Status lamps glow at the corners of a warehouse robot. This is the cover of a right-hand lamp, which must spread the light of six LEDs into an even patch and carry their board.

- It lies on the outside of a panel corner of about 197 mm radius that leans in by 1°.
- Datum: the point where a plane touches that corner, 29° round from the end face; x towards the robot's middle, y up.
- The same lens serves the front and rear panels. Past x = 54 the front one runs on in a bow of about 895 mm radius, the rear one still in the corner's 197 mm.
- Panel window: x from -44 to 57, y from -6 to 10, to be covered all round.
- LED board: 84 × 30 mm, 1.6 thick, two holes 70 mm apart at y = 2, its front face 18 mm behind the datum plane, fixed by 2.9 mm tapping screws.
- The lamp must sit at the right height without a fixture.
- Knocks from shelves and hands.
- 3,000 a year.

Knocks and light together point to polycarbonate, in a diffusing grade so that six LEDs blur into one patch. The curved skin, posts and pegs come out of one mould.

The skin is 2.5 mm thick and follows the front panel's corner and bow, so it lies flat on that wall for bonding. On the rear panel it does not: from x = 54 to the inner tip a gap opens to 0.7 mm. Rear lenses are therefore bonded with a gap-filling adhesive, in a bead at least 1 mm high at that end, so that it touches both faces before the lens is pressed home. A two-part silane-modified polymer does this: it cures right through the gap and has no solvent to craze the polycarbonate. Seen square on, it is about 146 mm long and 33 high, against a 16 mm window, which leaves a glue land above and below. The upper edge is straight; the lower one bulges and the shape is drawn out towards the robot's side.

Two tapered posts at x = ±35 reach back through the window to the board. Their 2.5 mm blind pilots take the tapping screws, so the board hangs on the lens and needs no bracket. Four small pegs at x = ±20 fit just inside the window's upper and lower edges and set the height while the glue cures.

The model, in build123d:

```python
"""Right lens."""

import functools
import math
from build123d import *

HALF_WIDTH = 360
CORNER_R = 202
CORNER_X = HALF_WIDTH - CORNER_R
CORNER_Y = 240
BOW_R = 900
BOW_ANGLE = math.degrees(math.asin(CORNER_X / (BOW_R - CORNER_R)))
BOW_RISE = (BOW_R - CORNER_R) * (1 - math.cos(math.radians(BOW_ANGLE)))
TAIL_Y = CORNER_Y + CORNER_R
WALL_DRAFT = 1
HEIGHT = 312
HEM_Z = 57
PANEL_INSET = 2
LAMP_ANGLE, LAMP_Z, LENS_T = 29, 214, 2.5
LAMP_WINDOW = (200, 290, 16)  # from x, to x, height
LENS_POST_PITCH, LENS_POST_DEPTH, LAMP_RISE = 70, 18, 2
UP = (Align.CENTER, Align.CENTER, Align.MIN)
SIDES = (1, -1)
QUARTERS = [(1, -1), (-1, -1), (1, 1), (-1, 1)]


def sin(degrees):
    return math.sin(math.radians(degrees))


def cos(degrees):
    return math.cos(math.radians(degrees))


def tan(degrees):
    return math.tan(math.radians(degrees))


def corners(x, y):
    return [(sx * x, sy * y) for sx, sy in QUARTERS]


def lean(z):
    """How far the walls have leaned in at that height."""
    return (z - HEM_Z) * tan(WALL_DRAFT)


def corner_point(angle, inset, sx=1, sy=-1, z=0):
    """A point of a corner's arc; the angle runs from the end (0) to the side (90)."""
    r = CORNER_R - inset
    return Vector(sx * (CORNER_X + r * sin(angle)), sy * (CORNER_Y + r * cos(angle)), z)


def on_corner(angle, z, sx=1, inset=PANEL_INSET):
    """The upright plane that touches a front corner: z outward, y up."""
    return Plane(corner_point(angle, inset + lean(z), sx, -1, z), x_dir=(cos(angle), sx * sin(angle), 0), z_dir=(sx * sin(angle), -cos(angle), 0))


def end_edges(inset, sy, z=0, bowed=True, reach=90):
    """One end of the outline: corner, bow or flat, corner."""
    start = BOW_ANGLE if bowed else 0
    arcs = [Edge.make_three_point_arc(*(corner_point(a, inset, sx, sy, z) for a in (reach, 45, start)[::-sx])) for sx in (-1, 1)]
    a, b = (corner_point(start, inset, sx, sy, z) for sx in (-1, 1))
    middle = Edge.make_three_point_arc(a, (0, sy * (TAIL_Y + BOW_RISE - inset), z), b) if bowed else Edge.make_line(a, b)
    return [arcs[0], middle, arcs[1]]


def outline(inset, z=0):
    """Flat sides, a bowed front and a flat rear."""
    sides = [Edge.make_line(corner_point(90, inset, sx, -1, z), corner_point(90, inset, sx, 1, z)) for sx in SIDES]
    return Wire(end_edges(inset, -1, z) + sides + end_edges(inset, 1, z, bowed=False))


@functools.cache
def walls(inset):
    """All that lies inside the body's leaning walls."""
    return Solid.make_loft([outline(inset + lean(z), z) for z in (0, HEIGHT + 20)], ruled=True)


@functools.cache
def make_left_lens():
    """Frosted lens of a corner lamp: straight above, full below, drawn out toward the side."""
    seen = on_corner(LAMP_ANGLE, LAMP_Z).location.inverse()
    with BuildPart() as lens:
        with BuildSketch() as eye:
            with BuildLine():
                Polyline((-54, -15), (-79, 16), (66, 16), (77, -2))
                ThreePointArc((77, -2), (0, -16), (-54, -15))
            make_face()
            fillet(eye.vertices(), 6)
        extrude(amount=30, both=True)
        add(seen * walls(PANEL_INSET - LENS_T), mode=Mode.INTERSECT)
        with BuildPart(mode=Mode.SUBTRACT):
            add(seen * walls(PANEL_INSET))  # the front panel's wall; on the rear one, adhesive fills up to 0.7 under the inner tip
            with Locations([(s * LENS_POST_PITCH / 2, LAMP_RISE, -LENS_POST_DEPTH) for s in SIDES]):  # posts for the lamp board
                Cone(3, 3.3, 25, align=UP, mode=Mode.SUBTRACT)
                Cone(1.25, 1.11, 14.5, align=UP)
            with Locations([(x, y + LAMP_RISE, -4) for x, y in corners(20, LAMP_WINDOW[2] / 2 - 1.3)]):  # pegs that locate it in the window
                Cone(1, 1.2, 6, align=UP, mode=Mode.SUBTRACT)
    return lens.part


with BuildPart() as lens:
    add(make_left_lens())
    mirror(about=Plane.YZ, mode=Mode.REPLACE)

result = lens.part
```
